- Carries a small servo over a greased strain wave gear, and must come out together with motor and wave generator, leaving the gear in mesh.
- Datum: the gear ring's upper face, z up. The ring has a 90 mm bore, 4.95 mm deep, then 80 mm down to z = -10.7; four M4 threads on 112 mm. Six M6 screw heads, 10 mm across, stand on its upper face on 136 mm.
- An O-ring of 2.5 mm cord lies on the ring's 90 mm step and needs 1.95 mm of height.
- Motor: 60 mm square, face at z = 4, pilot 50 x 3 mm, four M5 screws on 70 mm, with an O-ring of the same cord under its pilot.
- The wave generator hangs on the motor's shaft: body 77 mm across, up to z = -12.5; hub 31.4 mm across, up to z = -5.8.
- Motor torque is under 5 N m. Grease is filled from above.
- 200 a year.

The torque is tiny; what counts is that motor and gear share one axis and no grease gets out. I turn the part from a slice of 6061 bar, boss and pilot first, then the motor's seat in jaws bored true to them.

The outer flange is 122 mm across and 4 mm thick, which puts the motor's face at the right height. Below it an 89.96 mm pilot, 3 mm long, centres the part in the ring and leaves the O-ring its 1.95 mm.

Blind M5 threads for the motor need about 12 mm of hole, more than the flange has. So a 79 mm boss reaches down to z = -10, through the ring's 80 mm bore, and makes the part 14 mm thick there. It stops 2.5 mm above the generator's body. The 40 mm centre bore clears the generator's hub and leaves a 5 mm shelf for the motor's O-ring.

The wave generator is smaller than the ring's bore, so the whole drive lifts out. An M6 port, 35 mm off the axis, takes the grease and a plug.

The model, in CadQuery:

```python
"""Wrist adapter. It comes out with the motor and the wave generator, and leaves the reducer in mesh.

The gear ring's upper face, z = 0 in the brief, is z = 100 here.
"""

import math
import cadquery as cq

PITCH = {3: 0.5, 4: 0.7, 5: 0.8, 6: 1, 8: 1.25, 10: 1.5, 12: 1.75, 14: 2, 16: 2, 20: 2.5}
CLEAR = {3: 3.4, 4: 4.5, 5: 5.5, 6: 6.6, 8: 9, 10: 11, 12: 13.5, 14: 15.5, 16: 17.5, 20: 22}
TAP_DRILL = {3: 2.5, 4: 3.3, 5: 4.2, 6: 5, 8: 6.8, 10: 8.5, 12: 10.2, 14: 12, 16: 14, 20: 17.5}
PLAY = 0.04  # a pilot is this much under its bore
PORT_THREAD = 9
SPLINE_RING_TOP = 100
SPLINE_RING_PILOT = 90
WRIST_ADAPTER_D, WRIST_ADAPTER_Z, WRIST_ADAPTER_BOSS, WRIST_ADAPTER_PCD, WRIST_MOTOR_Z = 122, 90, 79, 112, 104
WRIST_INLET = (35, 0)
PILOT_L = 3
PILOT_GAP = 1.95
PILOT_SHELF = 5
WRIST_MOTOR = dict(frame=60, length=128, flange=8, pilot=50, pcd=70, screw=5, shaft=14, out=30, rotor=32, stack=68, socket=15, angled=True)


def polar(r, turn):
    return r * math.cos(math.radians(turn)), r * math.sin(math.radians(turn))


def bolt_circle(d, count, start=0.0):
    return [polar(d / 2, start + 360 * k / count) for k in range(count)]


def chamfered(points):
    """A corner (r, z, c) is broken by c."""
    out = []
    for before, p, after in zip(points[-1:] + points, points, points[1:] + points[:1]):
        if len(p) == 2:
            out.append(p)
        else:
            out += [tuple(p[i] + (q[i] - p[i]) * p[2] / math.dist(p[:2], q[:2]) for i in (0, 1)) for q in (before, after)]
    return out


def half_section(points):
    """The sketch of a round piece from its (r, z) corners."""
    return cq.Workplane("XZ").polyline(chamfered(points)).close()


def drill_depth(size, depth):
    return depth + 3 * PITCH[size]


def tapped(body, points, size, depth):
    """A blind thread, with the tap drill's hole three pitches deeper."""
    body = body.pushPoints(points).hole(size, depth)
    return body.pushPoints(points).hole(TAP_DRILL[size], drill_depth(size, depth))


def grease_port(body, point, depth):
    """An M6 mouth, with the tap drill's hole right through."""
    body = body.pushPoints([point]).hole(6, PORT_THREAD)
    return body.pushPoints([point]).hole(TAP_DRILL[6], depth)


def motor_screws(motor):
    return bolt_circle(motor["pcd"], 4, 45)


def pilot_seat(pilot, face):
    """The corners of the recess for a pilot, with a shelf for its O-ring."""
    r, shelf = pilot / 2, face - PILOT_L - PILOT_GAP
    return [(r, face, 0.5), (r, shelf), (r - PILOT_SHELF, shelf, 0.5)]


WRIST_ADAPTER_SCREWS = bolt_circle(WRIST_ADAPTER_PCD, 4, 45)
WRIST_ADAPTER_SECTION = [(WRIST_MOTOR["pilot"] / 2 - PILOT_SHELF, WRIST_ADAPTER_Z, 0.5), (WRIST_ADAPTER_BOSS / 2, WRIST_ADAPTER_Z, 0.5), (WRIST_ADAPTER_BOSS / 2, SPLINE_RING_TOP - PILOT_L),
                         ((SPLINE_RING_PILOT - PLAY) / 2, SPLINE_RING_TOP - PILOT_L, 0.5), ((SPLINE_RING_PILOT - PLAY) / 2, SPLINE_RING_TOP), (WRIST_ADAPTER_D / 2, SPLINE_RING_TOP, 0.5),
                         (WRIST_ADAPTER_D / 2, WRIST_MOTOR_Z, 0.5), *pilot_seat(WRIST_MOTOR["pilot"], WRIST_MOTOR_Z)]

adapter = half_section(WRIST_ADAPTER_SECTION).revolve(360, (0, 0, 0), (0, 1, 0))
adapter = adapter.copyWorkplane(cq.Workplane("XY", origin=(0, 0, WRIST_MOTOR_Z)))
adapter = adapter.pushPoints(WRIST_ADAPTER_SCREWS).hole(CLEAR[4], WRIST_MOTOR_Z - SPLINE_RING_TOP)
adapter = tapped(adapter, motor_screws(WRIST_MOTOR), 5, 9.5)  # blind, to keep the grease in
adapter = grease_port(adapter, WRIST_INLET, WRIST_MOTOR_Z - WRIST_ADAPTER_Z)

result = adapter
```
